A padded waist belt carries the hip frame of a lifting aid. Inside its cloth it needs a layer that keeps the belt upright and spreads the frame's push, up to 155 N, over the pelvis.

Interfaces, measured along the belt from the spine and up from the hip axis:
- The belt reaches 445 mm to each side. It is 92 mm high at the spine and 53 mm near the tips, and its edges are bound with tape that folds 8 mm inward.
- It bends round radii of 91 mm behind the hips and 62 mm in front.
- Four M4 screws at ±62 mm, 19 mm below and 33 mm above the axis.
- At each hip, 271 mm along: four M4 screws on a 50 x 20 mm grid, tilted 12 degrees up to the front, and a 5.5 mm post 59 mm ahead and 8 mm down.
- This hip pattern is needed at three places, each 12 mm further forward and 1.5 mm lower.

The tips should stay supple. 200 a year; sweat and washing.

The layer must bend one way round the body and resist folding from top to bottom. A sheet of PP, 0.8 mm thick, does both: round the 62 mm front corner its surface strains by 0.8 / (2 x 62) = 0.65 percent. It doesn't soak up sweat.

It is laser-cut flat and takes its curve in the belt. The blank is 784 mm long, so the last 53 mm at each tip stay soft. At the spine it is 70 mm high, which keeps it 3 mm clear of the edge tape. Further round, the room is less: the upper corner, 305 mm along and 20 mm above the axis, stays 8.3 mm from the belt's edge, and the bottom 8.5 mm. With that corner 3 mm higher and the bottom edge 2 mm lower, the sheet would come within 5.3 and 6.5 mm. It would then lie up to 2.7 mm under the 8 mm tape, where the seam can catch it. Beside the nearest screw hole 2.8 mm of sheet is left. Its outline is straight-sided, with 8 mm radii at the end corners, where a sharp point would work through the cloth.

The holes are cut in the same pass: 4.5 mm for the M4 screws and 5.8 mm for the posts. With three patterns at each hip that makes 34, and a dealer can change the width without drilling.

CAD program (build123d, mm):

```python
"""Belt stiffener, drawn bent as it lies in the belt. The origin is the middle of the hip axis; x points to the wearer's left, y to the rear and z up.
The flat blank and its holes, in belt_stiffener_cut, are measured along the belt from the spine and up from the hip axis."""

import math
from collections import namedtuple
from functools import cache
from build123d import *

CLEAR = {2.5: 2.9, 3: 3.4, 4: 4.5}
WEB_T = 1
CLOTH_T = 0.5
HEM_R = 1.6
HITCH_R = 2.2
HITCH_TUCK = 35
LEG_GAP = 0.05
BELT_X, BELT_BACK, BELT_HIP_FLAT = 183, 127, 36
BELT_FRONT_R, BELT_FRONT_TURN, BELT_TIP = 62, 65, 68
STIFFENER_T = 0.8
STIFFENER = [(0, -27), (392, -23), (392, 0), (305, 20), (80, 43)]  # it stays clear of the edge tape, which folds 8 mm inward
BELT_TOP = [(0, 54), (170, 47), (270, 33), (320, 26), (370, 16)]  # along the belt from the spine, height
BELT_BOTTOM = [(0, -38), (170, -34), (270, -33), (320, -34), (370, -37)]
BELT_TIP_R = 22
BRACKET_SCREW = (59, -8)
FRAME_TILT = 12
WIDTH_STEP, WIDTH_DROP, WIDTH_SETTINGS = 12, 1.5, 3  # each hip can be set further out; its holes in the belt fall with the belt
LUMBAR_Z = 7
LUMBAR_SCREWS = (124, 52)
HIP_MOUNT = (50, 20)
Fold = namedtuple("Fold", "start across angle radius length")
Cut = namedtuple("Cut", "drape blank low high holes windows", defaults=[(), ()])  # a flat blank that lies on a drape between two heights; holes: u, v, diameter; windows: flat faces


def sin(angle):
    return math.sin(math.radians(angle))


def cos(angle):
    return math.cos(math.radians(angle))


def polar(radius, angle):
    return radius * cos(angle), radius * sin(angle)


class Drape:
    """The way of a sheet through space. In the flat, u runs along it, v across it and h out of its face."""

    def __init__(self, plane):
        self.flats, self.folds, self.u = [Location(plane)], [], 0

    @staticmethod
    def curled(fold, share):
        """Where the flat beyond a fold lies, once that share of the fold is made."""
        centre = fold.start + Vector(0, 0, math.copysign(fold.radius, fold.angle))
        turn = Location((0, 0, 0), fold.across.cross(Vector(0, 0, 1)), fold.angle * share)
        return Location(centre) * turn * Location(-centre - fold.across * fold.length * share)

    def bend(self, start, across, angle, radius):
        fold = Fold(start, across, angle, radius, math.radians(abs(angle)) * radius)
        self.folds.append(fold)
        self.flats.append(self.flats[-1] * self.curled(fold, 1))
        self.u = (start.dot(across) + fold.length) / across.X
        return self

    def fold(self, run, angle, radius, skew=0):
        """After a straight run, fold up (+) or down (-) about a line that is skewed from square."""
        return self.bend(Vector(self.u + run, 0), Vector(*polar(1, skew)), angle, radius)

    def onto(self, plane, radius):
        """Fold until the sheet lies in that plane."""
        there = Plane(self.flats[-1].inverse() * Location(plane))
        normal = there.z_dir
        across = Vector(normal.X, normal.Y).normalized() * math.copysign(1, normal.X)
        angle = -math.copysign(math.degrees(math.acos(normal.Z)), normal.X)
        corner = normal.dot(there.origin) / normal.dot(across)
        return self.bend(across * (corner - radius * math.tan(math.radians(abs(angle) / 2))), across, angle, radius)

    def hitch(self, bar, radius=HITCH_R, gap=LEG_GAP):
        """Turn back round the bar that lies along y of that place, and come to lie on the leg that led there."""
        there = Plane(self.flats[-1].inverse() * bar)
        across = Vector(there.y_dir.Y, -there.y_dir.X).normalized() * math.copysign(1, there.y_dir.Y)
        slant = (2 * radius * cos(HITCH_TUCK) - WEB_T - gap) / sin(HITCH_TUCK)
        turn = self.bend(Vector(there.origin.X, there.origin.Y), across, 180 + HITCH_TUCK, radius).folds[-1]
        return self.bend(turn.start + across * (turn.length + slant), across, -HITCH_TUCK, radius)

    def hem(self, end):
        """Turn under, so that the strap ends there."""
        return self.hitch(self.frame(end - HEM_R), HEM_R)

    def flat_of(self, place, stretch=-1):
        """Where a place on one of the straight stretches lies in the flat."""
        at = (self.flats[stretch].inverse() * place).position
        return Vector(at.X, at.Y)

    def reversed(self):
        """The same way, walked from its end back to its start."""
        back = Drape(Plane.XY)
        back.flats = [flat * Rot(0, 0, 180) for flat in self.flats[::-1]]
        back.folds = [fold._replace(start=-fold.start - fold.across * fold.length) for fold in self.folds[::-1]]
        return back

    def frame(self, u, v=0, h=0):
        """The place of a point of the flat, with its u, v and h as x, y and z."""
        for flat, fold in zip(self.flats, self.folds):
            share = (Vector(u, v) - fold.start).dot(fold.across) / fold.length
            if share < 1:
                return flat * self.curled(fold, max(share, 0)) * Location((u, v, h))
        return self.flats[-1] * Location((u, v, h))


def beyond(fold, run):
    return Plane(fold.start + fold.across * run, z_dir=fold.across)


def draped(cut):
    """The solid of a blank on its drape: straight stretches are extruded, folds are lofted through their rulings."""
    drape, blank, low, high, holes, windows = cut
    parts, rest = [], blank
    for flat, fold in zip(drape.flats, [*drape.folds, None]):
        straight = rest.split(beyond(fold, 0), Keep.BOTTOM) if fold else rest
        if straight:
            parts.append(Solid.extrude(straight.moved(Location((0, 0, low))), (0, 0, high - low)).moved(flat))
        if not fold or not (rest := rest.split(beyond(fold, 0), Keep.TOP)):
            break
        if not straight and not rest.split(beyond(fold, fold.length), Keep.BOTTOM):
            continue
        along, steps, sections = Vector(-fold.across.Y, fold.across.X) * 2000, max(4, math.ceil(abs(fold.angle) / 9), math.ceil(fold.length / 7)), []
        for k in range(steps + 1):
            middle = beyond(fold, fold.length * k / steps).origin
            a, b = sorted((Vector(end) for end in blank.intersect(Edge.make_line(middle - along, middle + along)).vertices()), key=along.dot)
            corners = [end + Vector(0, 0, h) for end, h in ((a, low), (b, low), (b, high), (a, high))]
            sections.append(Wire.make_polygon(corners).moved(flat * drape.curled(fold, k / steps)))
        parts.append(Solid.make_loft(sections))
        rest = rest.split(beyond(fold, fold.length), Keep.TOP)
    solid = joined(parts)
    for window in windows:
        _, solid = cut_round(solid, cut._replace(blank=window))
    return solid.cut(*(punched(drape, *hole, low - 1, high + 1) for hole in holes)) if holes else solid


def cut_round(sheet, patch):
    """Cuts a draped sheet square to its face, round a patch that may end within a fold. Gives the patch and the rest."""
    def rim(edge, height):
        return Edge.make_spline([patch.drape.frame(at.X, at.Y, height).position for at in edge.positions([k / 12 for k in range(13)])])

    knife = Shell([Face.make_surface_from_curves(rim(edge, patch.low - 1), rim(edge, patch.high + 1)) for edge in patch.blank.edges()])
    return sorted(sheet.split(knife, Keep.ALL), key=lambda part: part.volume)


def punched(drape, u, v, diameter, low, high):
    """A hole that is round in the flat. In the fold of a thick pad it spreads toward the outer face."""
    widths = [(drape.frame(u + 0.5, v, h).position - drape.frame(u - 0.5, v, h).position).length for h in (low, high)]
    if abs(widths[1] - widths[0]) * diameter < 1:
        return Solid.make_cylinder(diameter / 2, high - low, Plane(drape.frame(u, v, low)))
    rims = [Edge.make_spline([(diameter * width / sum(widths) * cos(angle), diameter / 2 * sin(angle)) for angle in range(0, 360, 20)], periodic=True) for width in widths]
    return Solid.make_loft([Wire([rim]).moved(drape.frame(u, v, h)) for rim, h in zip(rims, (low, high))], ruled=True)


def joined(parts):
    """Solids that follow each other face to face, as one."""
    faces = [(face.center(CenterOf.MASS), face) for part in parts for face in part.faces()]
    return Solid(Shell([face for middle, face in faces if sum((middle - other).length < 0.01 for other, _ in faces) == 1]))


def even(points):
    """Points of one half, and those of the other half after them."""
    return [*points, *((-x, y) for x, y in points[::-1] if x)]


def grid(width, height):
    return [(x * width / 2, y * height / 2) for x in (1, -1) for y in (1, -1)]


STIFFENER_FACE = -CLOTH_T - STIFFENER_T
BELT_REAR_R = BELT_BACK - BELT_HIP_FLAT
BELT_HIP_U = BELT_X - BELT_REAR_R + math.pi / 2 * BELT_REAR_R + BELT_HIP_FLAT
BELT_QUARTER_U = BELT_HIP_U + BELT_HIP_FLAT + math.radians(BELT_FRONT_TURN) * BELT_FRONT_R
POST_HOLE = 5.8


@cache
def belt_drape():
    def half(drape):
        return drape.fold(BELT_X - BELT_REAR_R, -90, BELT_REAR_R).fold(2 * BELT_HIP_FLAT, -BELT_FRONT_TURN, BELT_FRONT_R)

    return half(half(Drape(Plane((0, BELT_BACK, 0), x_dir=(1, 0, 0), z_dir=(0, 1, 0)))).reversed())


def belt_edges():
    tip, middle = BELT_QUARTER_U + BELT_TIP - BELT_TIP_R, BELT_BOTTOM[-1][1] + BELT_TIP_R + 3
    bottom, top = [[(-u, v) for u, v in half[:0:-1]] + half for half in ([*BELT_BOTTOM, (tip, middle - BELT_TIP_R)], [*BELT_TOP, (tip, middle + BELT_TIP_R)])]
    return [Edge.make_spline(bottom, [(1, 0)] * 2, parameters=[u for u, _ in bottom], scale=False), Edge.make_three_point_arc(bottom[-1], (tip + BELT_TIP_R, middle), top[-1]),
            Edge.make_spline(top[::-1], [(-1, 0)] * 2, parameters=[u for u, _ in top], scale=False), Edge.make_three_point_arc(top[0], (-tip - BELT_TIP_R, middle), bottom[0])]


def hip_mount():
    """The four screws of a hip plate: forward from the hip axis, and up."""
    return [(x * cos(FRAME_TILT) - y * sin(FRAME_TILT), x * sin(FRAME_TILT) + y * cos(FRAME_TILT)) for x, y in grid(*HIP_MOUNT)]


def at_widths(u, v):
    """Where a screw of the hip stands at each width of the frame."""
    return [(u + k * WIDTH_STEP, v - k * WIDTH_DROP) for k in range(WIDTH_SETTINGS)]


def belt_cut(low, high, lumbar_holes):
    return Cut(belt_drape(), Face(Wire(belt_edges())), low, high, [(u, v + LUMBAR_Z, lumbar_holes) for u, v in grid(*LUMBAR_SCREWS)])


def belt_shell_cut():
    """With a set of holes for each width of the frame."""
    cut, hip = belt_cut(-CLOTH_T, 0, CLEAR[4]), [*((at, CLEAR[4]) for at in hip_mount()), (BRACKET_SCREW, POST_HOLE)]
    return cut._replace(holes=cut.holes + [(side * (BELT_HIP_U + u), v, diameter) for side in (1, -1) for at, diameter in hip for u, v in at_widths(*at)])


def belt_stiffener_cut():
    with BuildSketch() as blank:
        Polygon(*even(STIFFENER), align=None)
        fillet(blank.vertices().filter_by(lambda corner: abs(corner.X) > BELT_HIP_U + BRACKET_SCREW[0]), 8)
    return belt_shell_cut()._replace(blank=blank.face(), low=STIFFENER_FACE, high=-CLOTH_T)


cut = belt_stiffener_cut()
mirror_plane = None

solid = draped(cut)
with BuildPart() as piece:
    add(solid)
    if mirror_plane:
        mirror(about=mirror_plane, mode=Mode.REPLACE)

result = piece.part
```
